This piece grips the head inside a helmet and carries the sling over its crown. Take the seam with the lining below as z = 0, with y towards the back.

At that seam the outside is an oval 226 mm long and 198 mm wide. The sling is sewn on 42 mm higher, where the steel leaves room for an oval of 212 x 195 mm, centred 4.6 mm further forward. In front, the edge of the helmet's face opening cuts across: it leaves the lower seam at y = −90.5 and rises to z = 21 at the middle of the brow. The piece is stitched to the steel 8 mm inside that edge and should not show beyond it.

Heads measure up to 200 x 180 mm. The sling passes on the helmet's weight, about 30 N. The piece is soaked with sweat and dried, over and over. Yearly need: 600.

The two ovals differ by 14 mm in length and 3 mm in width, so the headband is a shallow taper. I make it from 4 mm quilted linen. At the top it leaves 204 x 187 mm inside, and the sling's feet narrow that to about 200 x 183 mm, so thicker quilting would pinch the largest head.

A taper like this unrolls into a single curved strip, laser-cut flat. Its ends meet at the back of the head with a 0.4 mm gap, which keeps the join off the forehead. The strip is 42 mm deep at the sides and 44 mm at the back, where it leans in most. Over the brow its lower edge follows the face opening, 1 mm short of it, which leaves about 20.5 mm there: room for the stitches 8 mm from the steel's edge, and no cloth hanging into view.

Raw edges would fray with every soaking, and new linen shrinks when it is first wetted, while the largest head has no length to spare: even 3% would take 6 mm off the 200 mm. So I have the quilting washed and dried before it is cut. Every edge is then bound with thin 20 mm linen tape, washed likewise, folded over it and sewn down tightly enough to keep the edge within 4 mm. Along the face opening the strip is cut 1 mm short, or the tape would show beyond the steel.

CAD program (CadQuery, mm):

```python
"""Liner headband, drawn where it sits in the helmet: the lower seam, z = 0 in the brief, is the plane BAND_TOP, 115 up and with its normal leaning 15 degrees to the back."""

from math import cos, radians, sin, tan
import cadquery as cq

LINER_T = 4  # quilted linen, washed and dried before it is cut
LINER_X, LINER_Y = 190 / 2 + LINER_T, 210 / 2 + LINER_T
HEIGHT = 270
RIM_Z, RIM_SLOPE, CHEEK_Y = 9.5, tan(radians(7)), -70  # the lower edge climbs from the cheek to the nape
OPENING = [(-79, 67), (-83, 118.5), (-93.5, 152.5), (-116.5, 173)]  # y, z of the face opening's edge
TILT = radians(15)  # headband and crown sit level on the head when the helmet is tipped so far forward
BAND_Z, BAND_GAP = 115, 0.4  # the band's top at the ears; between the headband's ends
TAPE_ROOM = 0.65  # back and up from the face opening's edge, which is 1 along the cloth: room for the binding
RING_AT, RING = (6.5, 157), (97.5, 106)  # y, z and half axes of the headband's top
BAND_TOP, RING_TOP = (
    cq.Plane(origin=(0, *at), xDir=(1, 0, 0), normal=(0, sin(TILT), cos(TILT))) for at in ((0, BAND_Z), RING_AT)
)


def skull_outline():
    """The skull's side view, drawn out across both halves."""
    corner, nape = ((y, RIM_Z + RIM_SLOPE * y) for y in (CHEEK_Y, 130))
    side = (
        cq.Workplane("YZ")
        .moveTo(*corner)
        .spline(OPENING, includeCurrent=True)
        .lineTo(OPENING[-1][0], HEIGHT + 20)
        .lineTo(nape[0], HEIGHT + 20)
        .lineTo(*nape)
        .close()
    )
    right = side.extrude(-120)
    left = side.toPending().extrude(120)
    return right.union(left)


def headband_form():
    rings = [
        cq.Workplane(plane).ellipse(y, x, rotation_angle=90).val()
        for plane, (x, y) in ((BAND_TOP, (LINER_X, LINER_Y / cos(TILT))), (RING_TOP, RING))
    ]
    gap = cq.Workplane("XY").box(BAND_GAP, HEIGHT, 2 * HEIGHT, centered=(True, False, True))
    return cq.Workplane(obj=cq.Solid.makeLoft(rings)).cut(gap)


form = headband_form()
thickness = LINER_T

cut_line = skull_outline().translate((0, TAPE_ROOM, TAPE_ROOM))
outside = max(form.intersect(cut_line).faces("not %PLANE").vals(), key=lambda f: f.Area())

result = cq.Workplane(obj=outside.thicken(-thickness))
```
